- Purpose: carry a guide roller at one corner of the sliding carriage in a vacuum gate valve. The rollers run along the body's edge bars and keep the carriage straight.
- Carriage: 12.7 mm of 304 plate with a 7 mm reamed through hole, square to its drive-side face (datum).
- Roller: a ball bearing of 9 mm bore, 24 mm outside and 7 mm wide, on a 1 mm shim ring that lies on the datum. Only its outer ring turns.
- Room: the rear wall is 10.0 mm above the datum.
- Load: the motor's 1.2 N m through a 60:1 worm gives at most 72 N m at the crank, so at mid-stroke 72 / 0.0855 = 842 N on the carriage, 53.5 mm off the centre line. Over 217 mm between rollers that is 208 N on one at each end. Weight adds about 25 N when the valve stands on edge.
- Vacuum to 1e-8 mbar and a 150 °C bake: no trapped gas. It is never adjusted or removed in service.
- 1,200 wanted yearly.

Nothing here needs adjusting or removing, so a press fit does the fastening with no thread or screw to trap gas. The shank is 7.03 mm in a 7 mm hole and 9 mm long. It stops 3.7 mm short of the carriage's far face, and the open hole leaves no pocket behind it.

Strength is no concern: 233 N x 4.5 mm / 34 mm³ = 31 MPa at the carriage's face. The axle is turned from 17-4PH bar bought aged, so no heat treatment follows to disturb its two fits.

The 9.005 mm seat grips the bearing's inner ring. Its shoulder stands on the carriage and fixes the depth of pressing, which leaves exactly 8 mm for the shim ring and bearing. A 12 mm head holds the inner ring without touching the outer. With 2 mm left between bearing and rear wall, the head is 0.8 mm thick and runs 1.2 mm clear. The shank's end is chamfered 0.6 mm long to start it in the hole.

The model, in build123d:

```python
"""Guide axle. Pressed into the carriage"""

from build123d import *

TIGHT = 0.02
FIRM = 0.005
ROLLER, SHIM, AXLE_HEAD = (9, 24, 7), (9, 15, 1), (12, 0.8)  # ball bearing 609 between a shim ring and its axle's head
AXLE_SHANK = (7, 9)


def section(outside, inside=None):
    """The half section of a turned piece."""
    inside = inside or [(0, outside[0][1]), (0, outside[-1][1])]
    with BuildSketch(Plane.XZ) as sketch:
        with BuildLine():
            Polyline([(d / 2, z) for d, z in outside + inside[::-1]], close=True)
        make_face()
    return sketch.sketch


def axle_outside(shank, length, shoulder=SHIM[2]):
    """Its shoulder is z = 0; a shim ring and the bearing lie between that and the head."""
    seat, top = ROLLER[0] + FIRM, shoulder + ROLLER[2]
    return [(shank - 0.6, -length), (shank, 0.6 - length), (shank, 0), (seat - 0.4, 0), (seat, 0.4), (seat, top),
            (AXLE_HEAD[0], top), (AXLE_HEAD[0], top + AXLE_HEAD[1])]


GUIDE_AXLE_OUTSIDE = axle_outside(AXLE_SHANK[0] + 1.5 * TIGHT, AXLE_SHANK[1])

with BuildPart() as part:
    revolve(section(GUIDE_AXLE_OUTSIDE))

result = part.part
```
